Two of these guide the 12.66 mm rod of an air cylinder, so 10,000 are needed a year. They go in from opposite ends of a straight 15.85 mm bore, 12.7 mm deep, in an aluminium cap, and must stay put and leave 2.4 mm between them for an O-ring. Air on that ring pushes the outer one with 99 N, the rod loads either with up to 123 N sideways at 0.5 m/s, and nobody will oil them in a million double strokes.

No later oiling points to sintered bronze filled with oil. The bushing is pressed from powder, sintered, sized inside and out, and then filled with oil. The outside is not ground, since grit would lodge in the pores. No tool cuts the bore, so its pores stay open.

Two lengths of 5 mm and the 2.4 mm gap use 12.4 mm of the 12.7 mm depth. The side load gives 123 / (12.7 × 4.7) = 2.1 MPa.

The outside is 15.89 mm, 0.04 mm over the housing. To hold 99 N at a friction of 0.1, the fit needs only 99 / (0.1 × π × 15.85 × 4.7) = 4 MPa of contact pressure. Pressing in closes the bore by about as much as the interference, so it is made 12.74 mm to end near 12.70 mm, with 0.04 mm of play on the rod.

The wall is an even 1.575 mm, which fills well with powder. Each small chamfer ends in a 0.1 mm flat, so the punches have no feather edge.

CAD program (OpenSCAD, mm):

```openscad
// Bushing.

$fn = 96;

HOUSING_D = 15.85;
GUIDE_D = 12.7;                     // 1/2 in: the bore once pressed in
BUSH_TIGHT = 0.04;                  // the press fit closes the bore by as much
BUSH_D = HOUSING_D + BUSH_TIGHT;
BUSH_BORE = GUIDE_D + BUSH_TIGHT;
BUSH_L = 5;
BUSH_BREAK = 0.15;
BUSH_FLAT = 0.1;                    // each chamfer ends in a flat, for the punch

module bushing() {
    ro = BUSH_D / 2;
    ri = BUSH_BORE / 2;

    rotate_extrude()
        polygon([
            [ri + BUSH_FLAT + BUSH_BREAK, 0],
            [ro - BUSH_FLAT - BUSH_BREAK, 0],
            [ro - BUSH_FLAT, BUSH_BREAK],
            [ro, BUSH_BREAK],
            [ro, BUSH_L - BUSH_BREAK],
            [ro - BUSH_FLAT, BUSH_L - BUSH_BREAK],
            [ro - BUSH_FLAT - BUSH_BREAK, BUSH_L],
            [ri + BUSH_FLAT + BUSH_BREAK, BUSH_L],
            [ri + BUSH_FLAT, BUSH_L - BUSH_BREAK],
            [ri, BUSH_L - BUSH_BREAK],
            [ri, BUSH_BREAK],
            [ri + BUSH_FLAT, BUSH_BREAK]
        ]);
}

bushing();
```
